The foot half of a treatment couch, 25 a year, carries two carbon beams on which a patient of 305 kg lies, centred 1,420 mm from the couch's turning axis. With the origin on that axis at the top of the mounting plate below and y toward the head, M12 screws come up at (±30, -325), (±90, -325), (±150, -325), (±60, -120), (±60, 120) and (±150, 185), and the beams, 28 mm wide and 110 mm deep, lie at x = ±205 from y = 256 on, with their tops at z = 69 and upright holes for M10 screws at y = 300, 420 and 540. The mounting plate, 340 mm wide and 32 mm thick, ends at y = 210. A screwed and dowelled deck, 530 mm wide from y = -380 to 620, closes the top at z = 69, and accessory rails need M8 threads in both sides at z = 38 and y = -300, 60 and 420.

An open tray would twist under an off-centre patient. This one is the lower part of a closed box, and the deck is its lid, held by 36 M10 screws and 8 dowels, whose holes are reamed through the tray into the deck.

Sand-cast aluminium A356 gives ribs, bosses and pockets in one light piece. Sides are 11 mm thick, floor and ribs 8 mm. Two long webs and four cross ribs lead the load to the twelve mounting screws.

The beams are deeper than the tray, so a keel under each reaches down to z = -56, with a 15 mm floor. Each beam lies 364 mm deep in its pocket, clamped against the deck by three M10. Its share, 1,500 N, makes about 1,470 N m at the root's middle, or some 6 kN at either end of the pocket.

The pockets are cast 46 mm wide, and only their 31 mm wide seats are milled. Stress is estimated at 35 MPa, still to be tested.

The model, in CadQuery:

```python
"""Couch base; z = 0 lies 177 below the top of the mounting plate."""

import math
import cadquery as cq

COUCH_Z = 271  # from z = 0 to the top of the deck
PITCH = {3: 0.5, 4: 0.7, 5: 0.8, 6: 1, 8: 1.25, 10: 1.5, 12: 1.75, 16: 2, 20: 2.5}
CLEARANCE = {3: 3.4, 4: 4.5, 5: 5.5, 6: 6.6, 8: 9, 10: 11, 12: 13.5, 16: 17.5, 20: 22}
HEAD = {3: 5.5, 4: 7, 5: 8.5, 6: 10, 8: 13, 10: 16, 12: 18, 16: 24, 20: 30}  # ISO 4762
STOCK = 4  # on cast faces that are machined
CHANGER_H = (70, 60)
COUPLER_FLOOR = 15
DRAFT = 1.5
ADAPTER = (340, 560, 32)
ADAPTER_BOLTS = [(30, -325), (90, -325), (150, -325), (60, -120), (60, 120), (150, 185)]
COUCH_W = 530
COUCH_Y = (-380, 620)
COUCH_CORNER = 24
TOP_T = 25
TRAY_WALL, TRAY_FLOOR, TRAY_LUG, TRAY_RIB, TRAY_RIBS = 11, 8, 32, 8, (-325, -120, 120, 240)
TRAY_BEAD = (28, 24)  # width and height; it joins each row of bosses to its risers
KEEL_W, KEEL_FLOOR, POCKET_W = 68, 15, 46  # the beams' pockets reach below the tray's floor; widths at the rim
DECK_X = (160, 249)
DECK_ROWS = range(-360, 601, 120)
DECK_DOWELS = (-180, -60, 180, 540)
LATTICE_X = 205
LATTICE_W = 28
LATTICE_Y = (256, 1850)
LATTICE_DEPTH = (110, 80)
LATTICE_BOLTS = (300, 420, 540)
RAIL_Z = 215
RAIL_SCREWS = (-300, 60, 420)


def both(points):
    """The points, and their mirror images in the first coordinate."""
    return [*points, *[(-p[0], *p[1:]) for p in points[::-1]]]


def drafted(x, y, radius, z, height):
    """A prism that narrows away from its plane."""
    lean = abs(height) * math.tan(math.radians(DRAFT))
    w, l = x[1] - x[0], y[1] - y[0]
    near = cq.Sketch().rect(w, l).vertices().fillet(radius)
    far = cq.Sketch().rect(w - 2 * lean, l - 2 * lean).vertices().fillet(radius - lean)
    return (
        cq.Workplane("XY", origin=(sum(x) / 2, sum(y) / 2, z))
        .placeSketch(near, far.moved(cq.Location(cq.Vector(0, 0, height))))
        .loft(ruled=True)
    )


def bosses(points, z, d, height):
    """Cast bosses whose machined tops lie at height z."""
    lean = (height + STOCK) * math.tan(math.radians(DRAFT))
    cone = cq.Solid.makeCone(d / 2 + lean, d / 2, height + STOCK)
    return cq.Workplane("XY", origin=(0, 0, z - height)).pushPoints(points).eachpoint(lambda loc: cone.moved(loc), True)


def flat(x, y, z, height, corner=0):
    """What is milled away over a flat face at height z."""
    block = (
        cq.Workplane("XY", origin=(sum(x) / 2, sum(y) / 2, z))
        .rect(x[1] - x[0], y[1] - y[0])
        .extrude(height)
    )
    return block.edges("|Z").fillet(corner) if corner else block


def drilled(points, d, z0, z1):
    return cq.Workplane("XY", origin=(0, 0, z0)).pushPoints(points).circle(d / 2).extrude(z1 - z0)


def tapped(plane, points, m, depth):
    """Blind tapped holes that run along the plane's normal."""
    d, deep = round(m - PITCH[m] + 0.01, 1), depth + 2 * PITCH[m]
    tool = (
        cq.Workplane("XZ")
        .polyline([(0, -1), (0, deep + 0.3 * d), (d / 2, deep), (d / 2, depth), (m / 2, depth), (m / 2, -1)])
        .close()
        .revolve(360, (0, 0, 0), (0, 1, 0))
        .val()
    )
    return cq.Workplane(plane).pushPoints(points).eachpoint(lambda loc: tool.moved(loc), True)


ADAPTER_Z = COUPLER_FLOOR + sum(CHANGER_H)
TRAY_Z, TOP_Z = ADAPTER_Z + ADAPTER[2], COUCH_Z - TOP_T
LATTICE_SEAT = TOP_Z - LATTICE_DEPTH[0]
KEEL_Y, KEEL_Z, DECK_HEAD_Z = TRAY_RIBS[-1] - TRAY_WALL, LATTICE_SEAT - KEEL_FLOOR, TRAY_Z + 14
LATTICE_SCREWS = both([(LATTICE_X, y) for y in LATTICE_BOLTS])
DECK_SCREWS, DECK_PINS = both([(x, y) for x in DECK_X for y in DECK_ROWS]), both([(DECK_X[1], y) for y in DECK_DOWELS])


def tray_hull():
    top = TOP_Z + STOCK
    hull = drafted((-COUCH_W / 2, COUCH_W / 2), COUCH_Y, COUCH_CORNER, top, TRAY_Z - STOCK - top)
    for x in (LATTICE_X, -LATTICE_X):
        hull = hull.union(
            drafted((x - KEEL_W / 2, x + KEEL_W / 2), (KEEL_Y, COUCH_Y[1]), 10, top, KEEL_Z - STOCK - top)
        )
    return hull


def tray_casting():
    """A ribbed tray with two webs along it and a pocket for each beam."""
    top, floor, inside, rib = TOP_Z + STOCK, TRAY_Z + TRAY_FLOOR, COUCH_W / 2 - TRAY_WALL, TRAY_RIB / 2
    ribs = [COUCH_Y[0] + TRAY_WALL - rib, *TRAY_RIBS, COUCH_Y[1] - TRAY_WALL + rib]
    hull = tray_hull()
    casting = hull
    for y0, y1 in zip(ribs, ribs[1:]):
        front = y0 == TRAY_RIBS[-1]  # here the underside stays as cast
        web, half = (LATTICE_X, POCKET_W / 2 + TRAY_RIB) if front else (DECK_X[0], rib)
        for span in ((-inside, -web - half), (half - web, web - half), (web + half, inside)):
            room = drafted(span, (y0 + rib, y1 - rib), 8, top, floor - front * STOCK - top)
            casting = casting.cut(room.faces("<Z").edges().fillet(4))

    for x in (s * x for x in DECK_X for s in (1, -1)):
        casting = casting.union(
            drafted((x - TRAY_BEAD[0] / 2, x + TRAY_BEAD[0] / 2), (DECK_ROWS[0], DECK_ROWS[-1]), 4, TRAY_Z, TRAY_BEAD[1])
        )
    casting = casting.union(bosses(both(ADAPTER_BOLTS), TRAY_Z + 34, 30, 32))
    spots = sorted({*DECK_SCREWS, *DECK_PINS, *both([(DECK_X[1], y) for y in RAIL_SCREWS])})
    casting = casting.union(bosses([(x, y) for x, y in spots if y <= TRAY_RIBS[-1]], TOP_Z, 30, TOP_Z - TRAY_Z))
    for x, y in spots:
        if y > TRAY_RIBS[-1]:  # beside a pocket, a boss runs on squarely into its wall
            x0, x1 = sorted((x, math.copysign(LATTICE_X, x)))
            casting = casting.union(
                drafted(
                    (x0 - TRAY_LUG / 2, x1 + TRAY_LUG / 2), (y - TRAY_LUG / 2, y + TRAY_LUG / 2), 12, TRAY_Z, top - TRAY_Z
                )
            )
    casting = casting.intersect(hull)

    for x in (LATTICE_X, -LATTICE_X):
        casting = casting.cut(
            drafted(
                (x - POCKET_W / 2, x + POCKET_W / 2),
                (TRAY_RIBS[-1] + rib, COUCH_Y[1] + 20),
                10,
                top,
                LATTICE_SEAT + STOCK - top,
            )
        )
    return casting


def make_couch_base():
    over = 2 * STOCK
    base = (
        tray_casting()
        .cut(flat((-280, 280), (COUCH_Y[0] - 15, KEEL_Y - 12), TRAY_Z, -over, 10))
        .cut(flat((-270, 270), (COUCH_Y[0] - 5, COUCH_Y[1] + 5), TOP_Z, over))
    )
    for x in (LATTICE_X, -LATTICE_X):
        seat = (x - LATTICE_W / 2 - 1.5, x + LATTICE_W / 2 + 1.5)
        base = base.cut(flat(seat, (LATTICE_Y[0] - 8, COUCH_Y[1] + 15), LATTICE_SEAT, over, 10))
        base = base.cut(flat((x - KEEL_W / 2, x + KEEL_W / 2), (KEEL_Y, COUCH_Y[1]), KEEL_Z, -over))

    # deck heads
    base = base.cut(drilled(DECK_SCREWS, HEAD[10] + 4, TRAY_Z - STOCK - over, DECK_HEAD_Z))
    # holes by which a heavy piece is bolted to the machine's table
    tooling = both([(100, -220), (100, 40), (100, 420)])
    base = base.cut(drilled(tooling, CLEARANCE[8], TRAY_Z - STOCK - 1, TRAY_Z + TRAY_FLOOR + 1))
    # adapter
    base = base.cut(tapped(cq.Plane(origin=(0, 0, TRAY_Z)), both(ADAPTER_BOLTS), 12, 26))
    # beams
    base = base.cut(drilled(LATTICE_SCREWS, CLEARANCE[10], KEEL_Z - 1, LATTICE_SEAT + 1))
    # deck
    base = base.cut(drilled(DECK_SCREWS, CLEARANCE[10], DECK_HEAD_Z - 1, TOP_Z + 1))
    # dowels; the reamer goes on into the screwed-on deck
    base = base.cut(drilled(DECK_PINS, 12, TRAY_Z - STOCK - 1, TOP_Z + 1))

    # rails, square to the leaning side walls
    sin, cos = math.sin(math.radians(DRAFT)), math.cos(math.radians(DRAFT))
    down = TOP_Z + STOCK - RAIL_Z
    for s in (1, -1):
        wall = cq.Plane(
            origin=(s * (COUCH_W / 2 - down * sin), 0, TOP_Z + STOCK - down * cos),
            xDir=(0, 1, 0),
            normal=(-s * cos, 0, sin),
        )
        base = base.cut(tapped(wall, [(y, 0) for y in RAIL_SCREWS], 8, 16))
    return base


result = make_couch_base()
```
